A robot vacuum's left mop turns when its motor runs forward and rises when the motor reverses, while a clutch holds the mop's spindle still. This last gear of the train must do both through a 2.5 × 16 mm cross pin in the 12 mm spindle. Heights are from the gearbox floor's underside. The pin's centre moves 12 mm, from 17.4 to 29.4 mm, and may turn 120 degrees against the gear to do so. A 12-tooth pinion of module 0.6, shifted +0.3, stands 24.6 mm from the axis between 2.1 and 6.6 mm, with its own 30.2 mm wheel above it up to 9.6 mm. The gear rests on the floor's seat at 2.05 mm, over a 16 mm sealing ring whose top is at 0 mm. It is guided by a 16.35 mm bore in the floor and a 17.5 mm bore above 13.6 mm, which narrows to 17.1 mm at 33 mm; parts overhead come down to 33.3 mm, and a 12.4 mm clutch sleeve round the axis to 21.3 mm. The mop takes up to 0.6 N m. Grease lasts for life, and 60,000 are made a year.

One acetal moulding does the work of a gear, a cam and two journals. At 24.6 mm from a 12-tooth pinion, module 0.6 gives 70 teeth. They are 4 mm wide and shifted by -0.3 to match the pinion.

Above them stands a sleeve with two helical tracks; it tapers with its bore, from 17.1 to 16.7 mm. A lead of 36 mm turns 12 mm of travel into 120 degrees. With room for the pin, each track spans at most 146 degrees, so two fit round the sleeve and the pin is carried at both ends.

Running forward, the pin leans on an upright face at each track's end. These faces lie parallel to the pin, 1.3 mm from its centre line at the ramp's foot. Radial faces would be 13 degrees off the pin's side, so the pin would bear only on their inner edges, stand 0.4 mm clear at its tips and dent the acetal. At 0.6 N m each face takes 0.6 / (2 × 0.0072) = 42 N, about 10 MPa on the pin's projected area. In reverse the ramps slide under the pin and lift it.

A 16 mm journal below and the sleeve above run in the gearbox's bores. The inner bore tapers from 12.9 to 12.2 mm, so the core draws out upward and the spindle is guided closest at the bottom.

The part in CadQuery (millimetres):

```python
"""Left mop gear. The gearbox floor's underside, from which heights are given, lies at z = 25.5."""

import math
import cadquery as cq

THIN = 1.6
DRAFT = 0.6
FLOOR = 25.5
MODULE, PRESSURE, BACKLASH, SHIFT = 0.6, 20, 0.05, 0.3
Z_MOP = 70
GEAR_GAP = 0.5
CASE_DEPTH = 13.6
MOP_LIFT, MOP_SPARE = 10, 2  # the pad rises so far above the floor, and follows it so far down
MOP_LEAD = 36
RAMP_FOOT = 40
SPINDLE_D = 12


def polar(r, angle, centre=(0, 0)):
    return centre[0] + r * math.cos(math.radians(angle)), centre[1] + r * math.sin(math.radians(angle))


def pad(d, z0, z1, draft=DRAFT):
    """A round pad from z0 to z1, d across at z0; with draft it narrows toward z1."""
    height = abs(z1 - z0)
    end = d / 2 - height * math.tan(math.radians(draft))
    up = cq.Vector(0, 0, 1 if z1 > z0 else -1)
    return cq.Workplane(obj=cq.Solid.makeCone(d / 2, end, height, cq.Vector(0, 0, z0), up))


def teeth(count, z, shift=0):
    """An involute outline at height z with a tooth on +x."""
    alpha, pitch = math.radians(PRESSURE), MODULE * count / 2
    base, tip, root = pitch * math.cos(alpha), pitch + MODULE * (1 + shift), pitch - MODULE * (1.25 - shift)

    def half(r):
        rolled = math.acos(min(base / r, 1))
        thick = (math.pi / 2 + 2 * shift * math.tan(alpha)) / count - BACKLASH / (2 * pitch)
        return math.degrees(thick + math.tan(alpha) - alpha - math.tan(rolled) + rolled)

    middle, pitch_angle = (root + tip) / 2, 360 / count
    outline = cq.Workplane("XY", origin=(0, 0, z)).moveTo(*polar(root, -half(root)))
    for k in range(count):
        turn = k * pitch_angle
        if k:
            outline = outline.lineTo(*polar(root, turn - half(root)))
        outline = (
            outline.threePointArc(polar(middle, turn - half(middle)), polar(tip, turn - half(tip)))
            .lineTo(*polar(tip, turn + half(tip)))
            .threePointArc(polar(middle, turn + half(middle)), polar(root, turn + half(root)))
        )
    return outline.close()


MOP_RIM = FLOOR + THIN
MOP_TOP = MOP_RIM + CASE_DEPTH
MOP_STROKE = MOP_LIFT + MOP_SPARE
SEAL = (16, 3)


def make_left_mop_gear():
    """Forward, two upright faces drive the cross pin, which floats on them in grease."""
    low, top, sweep = MOP_RIM + GEAR_GAP, RAMP_FOOT + MOP_STROKE + 6.5, 360 * MOP_STROKE / MOP_LEAD
    start, end = -12, sweep + 30
    middle = (start + end) / 2
    ramp = (
        cq.Workplane("XY", origin=(0, 0, RAMP_FOOT))
        .moveTo(*polar(12, start))
        .threePointArc(polar(12, middle), polar(12, end))
        .lineTo(*polar(3, end))
        .threePointArc(polar(3, middle), polar(3, start))
        .close()
        .twistExtrude(MOP_LEAD * end / 360, end)
    )
    side = 1.47  # from the pin's centre line to an upright face, at the top; draft leaves 1.3 at the ramp's foot
    apex = polar(-side / math.sin(math.radians(sweep / 2)), sweep / 2)  # from here both upright faces run parallel to the pin
    corner = 12 / math.cos(math.radians(sweep / 2))
    track = (
        cq.Workplane("XY", origin=(0, 0, top + 0.1))
        .polyline([apex, polar(12, 0, apex), polar(corner, sweep / 2, apex), polar(12, sweep, apex)])
        .close()
        .extrude(RAMP_FOOT - top, taper=DRAFT)
        .cut(ramp)
    )
    groove = pad(35.5, low + 4, low + 2, 10).cut(pad(19, low + 4, low + 2, -10))
    return (
        pad(17.1, MOP_TOP - THIN - 0.3, top)
        .cut(track)
        .cut(track.rotate((0, 0, 0), (0, 0, 1), 180))
        .union(pad(18.2, low + 4, MOP_TOP - THIN - 0.3))
        .union(teeth(Z_MOP, low, -SHIFT).extrude(4))
        .cut(groove)
        .union(cq.Workplane("XY", origin=(0, 0, FLOOR + 0.1)).circle(SEAL[0] / 2).extrude(low - FLOOR - 0.1))
        .cut(pad(SPINDLE_D + 0.9, top, FLOOR))
    )


result = make_left_mop_gear()
```
